Right half of the curled end of a toy dinosaur's tail. Both halves together are caught in the tail's root when that closes round them.

Datum: centre of a 12 mm hole in the root's end face, on the middle plane; x to the rear.

1. The end wall is 1.8 mm thick at the datum's height, but its inner face slants: 1.4 mm at the hole's lower edge, 2.2 mm at its upper edge. Inside the root a boss, 4.4 mm across, crosses from side to side, 11 mm ahead of the datum and 4.5 mm below it.
2. The skin continues the root's oval, 19 mm high and 19 mm wide, and tapers to a blunt end at x = 38 or so.
3. The left half is cemented on. From x = 0.3 the joint bends to the left by 0.0125(x - 0.3)².
4. The left half's pin, 2.25 mm across, reaches 3.5 mm past the joint at x = 19.3, 1 mm below the datum.
5. 10 N downward at the end must not rely on cement.

Yearly number: 100,000.

Cement is not to hold the tip, so its shape must.

A neck of 11.9 mm fills the hole, and a 13.2 mm flange behind the wall stops it pulling out. As drawn, the flange has no gap at its upper rim: it starts 2.25 mm ahead of the datum, and the wall is 2.24 mm thick there, so a slightly thick wall keeps the root from closing. On both halves the flange's rear face must move 0.1 mm forward, from -2.5 to -2.6 in the program. Ahead of the flange runs a tenon, 8 mm wide, with an eye round the root's boss. A push of 10 N at the end, about 39 mm from the wall, is then met at the boss, some 10 mm on the other side: 10 x 39 / 10 = 39 N. Over both halves that bears on 4.4 x 3.6 mm, under 3 MPa. The eye is about 0.2 mm larger than the boss, and cement only has to take up that play.

The mould's parting follows the curl, so neither half has an undercut, and ABS walls of 1.8 mm stay even. A 2.32 mm socket takes the left half's pin. The tip's front face stands 0.3 mm off the root, so the neck seats without the skins touching.

The model, in CadQuery:

```python
"""Tail tip right. X runs to the rear, Y up and Z to the left; the brief's datum lies at (-0.3, 147.5, 0)."""

import math
import cadquery as cq

WALL = 1.8
DRAFT, RIB_DRAFT, SKIN_DRAFT = 1, 0.7, 2.5
LEAD_IN = 0.3  # the chamfer on pivots and bores
BOSS = 4.6
PEG = 2.8
TIP_AT, TIP_NECK = 50 + 147.5j, 12
TIP_PIN, TAIL_PINS, TAIL_BOSS = 19 + 146.5j, (27 + 128j, 39 + 143j), 4.4
TIP_SEAM, TIP_TENON = 0.3, 8  # the gap to the root; the width of the tenon, whose eye lies round the root's last boss
TIP_ROWS = [(0, 138, 0, 157, 9.4, 2, 2, 0.5), (11, 139.5, 12, 156.5, 8.5, 2, 2, 0.5), (23, 138, 26, 152, 7.2, 2, 2, 0.5), (36.5, 134, 39.5, 144, 5.4, 2, 2, 0.5)]


def slope(height, draft):
    return abs(height) * math.tan(math.radians(draft))


def post(p, z0, z1, d):
    """A boss, pin or hole along Z: d across at z1, and wider toward z0 by the draft."""
    return cq.Solid.makeCone(d / 2 + slope(z1 - z0, RIB_DRAFT), d / 2, abs(z1 - z0), cq.Vector(p.real, p.imag, z0), cq.Vector(0, 0, z1 - z0))


def bore(p, mouth, end, d, draft=0):
    """A hole with a chamfered mouth, d across at its end."""
    wide = d / 2 + slope(end - mouth, draft)
    profile = [(0, mouth), (wide + LEAD_IN, mouth), (wide, mouth + math.copysign(LEAD_IN, end - mouth)), (d / 2, end), (0, end)]
    return cq.Workplane("XZ", origin=(p.real, p.imag, 0)).polyline(profile).close().revolve(360, (0, 0, 0), (0, 1, 0))


def neck(first, last, d):
    """A round neck along X, its ends leaning in by the draft."""
    rod = cq.Solid.makeCylinder(d / 2, last - first + 2, cq.Vector(first - 1, TIP_AT.imag, 0), cq.Vector(1, 0, 0))
    lean = slope(12, DRAFT)
    return (
        cq.Workplane("XZ", origin=(0, TIP_AT.imag, 0))
        .polyline([(first, 3), (last, 3), (last - lean, -9), (first + lean, -9)])
        .close()
        .extrude(10, both=True)
        .intersect(rod)
    )


def blend(v, a, b):
    """Rises smoothly from 0 at a to 1 at b."""
    t = min(max((v - a) / (b - a), 0), 1)
    return t * t * (3 - 2 * t)


def folds(s, t, pitch):
    """Folds of skin across a limb, -1 in a crease to 0 on a crest; s runs along the limb and t round it."""
    phase = s / pitch + 0.5 * math.sin(t / 11 + s / 17) + 0.3 * math.sin(t / 5.3 - s / 7) + 0.2 * math.sin(s / 3.1)
    return -(0.5 + 0.5 * math.cos(2 * math.pi * phase)) ** 1.6 * (0.75 + 0.25 * math.sin(t / 6 + s / 2.3))


def running(steps):
    """The running total of the steps, from 0."""
    marks = [0]
    for step in steps:
        marks.append(marks[-1] + step)
    return marks


def span_at(marks, v):
    """The index of the span between marks that holds v."""
    return min(max(sum(m <= v for m in marks) - 1, 0), len(marks) - 2)


def course(rows):
    """A smooth run through the rows: the row at any distance, and the whole length."""
    steps = [(math.dist(a[:2], b[:2]) + math.dist(a[2:4], b[2:4])) / 2 for a, b in zip(rows, rows[1:])]
    marks = running(steps)
    rates = [[(v - u) / h for u, v in zip(a, b)] for a, b, h in zip(rows, rows[1:], steps)]
    slopes = [rates[0], *([(p + q) / 2 if p and q else 0 for p, q in zip(a, b)] for a, b in zip(rates, rates[1:])), rates[-1]]

    def row(s):
        k = span_at(marks, s)
        t, h = (s - marks[k]) / steps[k], steps[k]
        return [(1 + 2 * t) * (1 - t) ** 2 * a + t * (1 - t) ** 2 * h * p + t * t * (3 - 2 * t) * b + t * t * (t - 1) * h * q for a, b, p, q in zip(rows[k], rows[k + 1], slopes[k], slopes[k + 1])]

    return row, marks[-1]


def arch(a, b, high, fullness, peak, count, lift, past):
    """One section from a to b as (plan point, height), evenly spaced and leaning in from both ends by the draft."""
    width, lean, fine = abs(b - a), math.tan(math.radians(SKIN_DRAFT)), []
    for k in range(81):
        turn, side = math.pi * (k / 80 - 0.8 * math.sin(k * math.pi / 20) / (4 * math.pi)), k > 40
        rise, half = abs(math.sin(turn)) ** (2 / fullness[side]) * (0 < k < 80), width * (1 - peak if side else peak)
        fine.append(complex(width * peak + (1 if side else -1) * (half - min(lean * high, half / 2) * rise) * abs(math.cos(turn)) ** (2 / fullness[side]), high * rise))
    run = running([abs(q - p) for p, q in zip(fine, fine[1:])])
    spots = [(span_at(run, t), t) for t in (run[-1] * k / count for k in range(count + 1))]
    even = [fine[i] + (fine[i + 1] - fine[i]) * (t - run[i]) / (run[i + 1] - run[i]) for i, t in spots]
    outward = [-1, *(1j * (q - p) / abs(q - p) for p, q in zip(even, even[2:])), 1]
    points = [p + n * lift(t) for p, n, (_, t) in zip(even, outward, spots)]
    for k in range(1, count // 2):
        for i, way in ((k, 1), (count - k, -1)):
            least = points[i - way].real * way + lean / 2 * abs(points[i].imag - points[i - way].imag)
            points[i] = complex(way * max(points[i].real * way, least), points[i].imag)
    points[0], points[-1] = points[0] - past * (1j + lean), points[-1] - past * (1j - lean)
    return [(a + (b - a) * p.real / width, p.imag) for p in points]


def control_spline(p):
    """A smooth cubic edge steered by the control points p, with evenly spaced knots."""
    knots = [
        p[0],
        (p[1] * 3 + p[2] * 7 + p[3] * 2) * (1 / 12),
        *((p[k] + p[k + 1] * 4 + p[k + 2]) * (1 / 6) for k in range(2, len(p) - 4)),
        (p[-4] * 2 + p[-3] * 7 + p[-2] * 3) * (1 / 12),
        p[-1],
    ]
    tangents = [(p[1] - p[0]) * 3, (p[-1] - p[-2]) * 3]
    return cq.Edge.makeSpline(knots, tangents=tangents, parameters=[float(k) for k in range(len(knots))], scale=False)


def tip_parting(x):
    """The tail's tip curls to the left."""
    return 0.0125 * max(x, 0) ** 2


def sculpt(rows, wall=0, dome=6, grain=None, past=1, step=3, count=12):
    """A smooth solid through the rows, below the curved parting and reaching past it; flat at the first end, domed at the last.
    wall: the room inside. grain(s, t): fine relief."""
    row, length = course(rows)
    deep = dome - wall
    n = max(6, round(1.4 * deep / step))
    tip = [deep * (1 - math.cos(0.14 + k * 1.43 / n)) for k in range(n)]
    start, stop = wall, length - wall - deep
    spans = max(round((stop - start) / step), 2)
    places = [start + (stop - start) * k / spans for k in range(spans + 1)]
    places = sorted([*places, start + (stop - start) / spans / 3, *(length - wall - v for v in tip)])
    wires = []
    for s in places:
        r, ahead = row(s), row(s + 0.5)
        a, b = complex(*r[:2]), complex(*r[2:4])
        da, db = complex(*ahead[:2]) - a, complex(*ahead[2:4]) - b
        across, top = (b - a) / abs(b - a), a + (b - a) * r[7]
        slant = math.hypot(1, abs(tip_parting(top.real + 1) - tip_parting(top.real)) + abs(ahead[4] - r[4]))
        a, b = (p + way * across * wall * min(abs(d) / max(abs((d / across).imag), 1e-6), 1.6) for p, d, way in ((a, da, 1), (b, db, -1)))
        f = math.sqrt(1 - max(1 - (length - wall - s) / deep, 0) ** 2)
        peak, a, b = abs(top - a) / abs(b - a), top + (a - top) * f, top + (b - top) * f

        def lift(t):
            return f * f * grain(s, t) * blend(s, 0.5, 3) * blend(length - s, 0.5, 3) if grain else 0

        tilt = 1j * across * math.copysign(slope(1, DRAFT), ((da + db) / across).imag) * (1 - blend(s - wall, 0, 6))
        points = []
        for p, z in arch(a, b, (r[4] - wall * slant) * f, r[5:7], peak, count, lift, past):
            height = tip_parting(p.real)
            q = p + tilt * (z - height)
            points.append(cq.Vector(q.real, q.imag, height - z))
        points.reverse()
        wires.append(cq.Wire.assembleEdges([control_spline(points), cq.Edge.makeLine(points[-1], points[0])]))
    return cq.Workplane(obj=cq.Solid.makeLoft(wires))


def above_parting(xs, y0, y1, top):
    """All that lies over the curved parting."""
    return cq.Solid.makeLoft(
        [
            cq.Wire.makePolygon([cq.Vector(x, y0, tip_parting(x)), cq.Vector(x, y1, tip_parting(x)), cq.Vector(x, y1, top), cq.Vector(x, y0, top)], close=True)
            for x in xs
        ]
    )


seam, eye = tip_parting(TIP_PIN.real), TAIL_PINS[-1] - TIP_AT.real - TIP_SEAM

tenon_end = complex(-3.5, TIP_AT.imag)
middle, reach = (eye + tenon_end) / 2, tenon_end - eye
turn = math.degrees(math.atan2(reach.imag, reach.real))
wide = TIP_TENON + 2 * slope(WALL + 1, DRAFT)
tenon = (
    cq.Workplane("XY", origin=(middle.real, middle.imag, -WALL))
    .slot2D(abs(reach) + TIP_TENON, TIP_TENON, turn)
    .workplane(offset=WALL + 1)
    .slot2D(abs(reach) + wide, wide, turn)
    .loft(ruled=True)
)

room = (
    sculpt(TIP_ROWS, WALL, past=2.8, step=2.5)
    .union(neck(-2.6, 3, TIP_NECK - 3.4))
    .cut(post(TIP_PIN, seam - 15, seam + 4, BOSS - 0.3))
)

half = (
    sculpt(TIP_ROWS, grain=lambda s, t: 0.3 * folds(s, t, 3.4), step=0.75)
    .union(neck(-3, 1, TIP_NECK - 0.1))
    .union(neck(-4.1, -2.5, TIP_NECK + 1.2))
    .union(tenon)
    .cut(bore(eye, -WALL, 2, TAIL_BOSS + 0.2, DRAFT))
    .cut(above_parting(range(-20, 47, 2), 125, 165, 70))
    .cut(room)
    .cut(post(TIP_PIN, seam + 2, seam - 3.5 - 0.7, PEG - 0.55 + 0.07))
)

result = half
```
